- This shaft is the lower half of a servo's output. It runs in the lower bearing and turns the position sensor.
- Datum: the shaft's lower tip z 0, on its axis.
- Sensor: a floating rotor with a 1.4 mm square socket, open at the top, z −0.7 to 2.3. Its drag is negligible.
- Ball bearing: 2 mm bore, z 3.3 to 5.3. It also takes a push down the shaft, on its upper face.
- A plastic gear is moulded round the upper end from z 12.35, with room for the shaft up to z 18.4.
- A wheel of radius 5.12 turns on a parallel axis 6.65 mm away, z 9.25 to 12.05, and mustn't touch.
- Side load at the bearing: 34 N, at stall on 6 V with the pushrod 11.5 mm from the axis.
- Quantity: 50,000 a year.

The passing wheel leaves a radius of 1.53 mm, so the shaft is 2.5 mm thick and clears it by 0.28 mm. The side load acts about 8 mm below the gear: 34 x 8.05 = 274 N mm, or 180 MPa in that section. Glass-filled nylon fails at about 170 in bending, so the shaft is steel. Stainless 304 needs no plating.

Cold heading from wire forms the steps and the square quickly and with little waste. The 1.99 mm journal and its shoulder at z 5.3 are then ground, because the one slides in the bearing and the other stands on it.

The 1.4 mm square is 2.8 mm long, with a chamfered tip that finds the socket. At the other end 5 mm sits in the gear, knurled for grip.

The part in FreeCAD (millimetres):

```python
"""Output spindle. The output gear's lower journal, in steel because a wheel on a parallel axis passes close by. Its shoulder stands on the lower bearing,
and its square turns the potentiometer. The knurl that holds it in the gear is drawn plain"""

import FreeCAD as App
import Part
from FreeCAD import Vector

LEAD_IN = 0.3
WHEEL_GAP = 0.4
OUTPUT_GAP = 0.3
FIRST_Z, FIRST_FACE = 17.95, 1.0
SECOND_Z = FIRST_Z + FIRST_FACE + WHEEL_GAP
SECOND_FACE = 1.7
THIRD_Z, THIRD_FACE = SECOND_Z + SECOND_FACE + WHEEL_GAP, 2.8
OUTPUT_Z = THIRD_Z + THIRD_FACE + OUTPUT_GAP
LOWER_BEARING = (2, 5, 2)
LOWER_BEARING_Z = 15.5
BEARING_PLAY = 0.01
SPINDLE_D, SPINDLE_EMBED, SPINDLE_SQUARE, SPINDLE_SQUARE_L, SPINDLE_TIP_Z = 2.5, 5, 1.4, 2.8, 12.2
SPINDLE_SHOULDER_Z = LOWER_BEARING_Z + LOWER_BEARING[2]

journal_r, shoulder = (LOWER_BEARING[0] - BEARING_PLAY) / 2, SPINDLE_SHOULDER_Z - SPINDLE_TIP_Z

square = Part.makeBox(SPINDLE_SQUARE, SPINDLE_SQUARE, SPINDLE_SQUARE_L,
                      Vector(-SPINDLE_SQUARE / 2, -SPINDLE_SQUARE / 2, 0))
square = square.makeChamfer(LEAD_IN / 2, [e for e in square.Edges if e.CenterOfMass.z < 0.001])

journal = Part.makeCylinder(journal_r, shoulder - SPINDLE_SQUARE_L, Vector(0, 0, SPINDLE_SQUARE_L))
journal = journal.makeChamfer(LEAD_IN / 2,
                              [e for e in journal.Edges if e.CenterOfMass.z < SPINDLE_SQUARE_L + 0.001])

head = Part.makeCylinder(SPINDLE_D / 2, OUTPUT_Z + SPINDLE_EMBED - SPINDLE_SHOULDER_Z, Vector(0, 0, shoulder))

spindle = square.fuse(journal).fuse(head).removeSplitter()

result = spindle
Part.show(result)
```
